A fixed steel tube guides a robot's cables up through its turning base. Without protection, the tube's ends would chafe them. Design the piece that covers each end.

- Tube: 39 mm bore. Inside each end is a groove, 39.7 mm in diameter, from 8 to 12 mm behind the end face.
- One end of the tube is coned down to 42.6 mm outside, to lead in a shaft seal. The piece goes on after the seal.
- Cable bundle: 32 mm across. It twists by up to 180° either way and slides a little, all day.
- The piece must go in without tools inside the tube, stay in when cables are pulled through, and need no glue.
- Surroundings: warm, with traces of grease.
- Two per robot, 600 a year.

Cables rub on this part all day, so I choose acetal: it is slippery, tough and springy enough to snap in. At 600 a year it is turned from bar, with no mould to pay for.

The bore is 35 mm, which leaves 1.5 mm round the bundle, and its mouths are chamfered 0.8 mm. A 44 mm collar, 3 mm thick, covers the tube's edge and stops the bush.

Behind the collar the neck is 38.9 mm, a free fit in the tube. The last 3.8 mm carry a barb of 39.6 mm. It has to squeeze by 0.6 mm on 39, about 1.5%, which acetal takes. A 3 mm long cone leads it in, but a hand can't push it home. The barb is a closed ring of about 7 mm² in section, and squeezing it takes 2800 MPa × 1.5% × 7 mm² × 2π, about 1850 N all round. On the cone's slope of 0.27, with a friction of 0.2, that is a push of some 900 N, and the neck behind it adds more. So the bush is driven in with a soft mallet, on a flat block laid across the collar; no tool enters the tube.

The barb's square back starts 8.2 mm behind the collar, 0.2 mm past the groove's edge, so it is sure to spring out. A plain press fit would relax when warm; the barb doesn't depend on grip.

The model, in CadQuery:

```python
"""Cable bush."""

import cadquery as cq

BARB, BARB_PLAY, BARB_ROOM = 0.3, 0.1, 0.2  # of the acetal bushes that snap onto the ends of the tubes: its height, the play across and the room along

TUBE_BORE = 39
CABLE_BUSH_L, CABLE_BARB_Z = 12, 8
FLANGE_D, FLANGE_T = 44, 3
BORE_D = 35
EDGE = 0.8
CONE_ACROSS, CONE_ALONG = 0.8, 3

flange_r = FLANGE_D / 2
bore_r = BORE_D / 2
barb_r = TUBE_BORE / 2 + BARB
groove_r = (TUBE_BORE - BARB_PLAY) / 2
groove_top = CABLE_BARB_Z + BARB_ROOM

result = (
    cq.Workplane("XZ")
    .polyline([
        # flange, with its edges broken
        (bore_r + EDGE, -FLANGE_T),
        (flange_r - EDGE, -FLANGE_T),
        (flange_r, -FLANGE_T + EDGE),
        (flange_r, -EDGE),
        (flange_r - EDGE, 0),
        # groove behind the barb
        (groove_r, 0),
        (groove_r, groove_top),
        # barb and its lead-in cone
        (barb_r, groove_top),
        (barb_r, CABLE_BUSH_L - CONE_ALONG),
        (barb_r - CONE_ACROSS, CABLE_BUSH_L),
        # bore
        (bore_r + EDGE, CABLE_BUSH_L),
        (bore_r, CABLE_BUSH_L - EDGE),
        (bore_r, -FLANGE_T + EDGE),
    ])
    .close()
    .revolve(360, (0, 0, 0), (0, 1, 0))
)
```
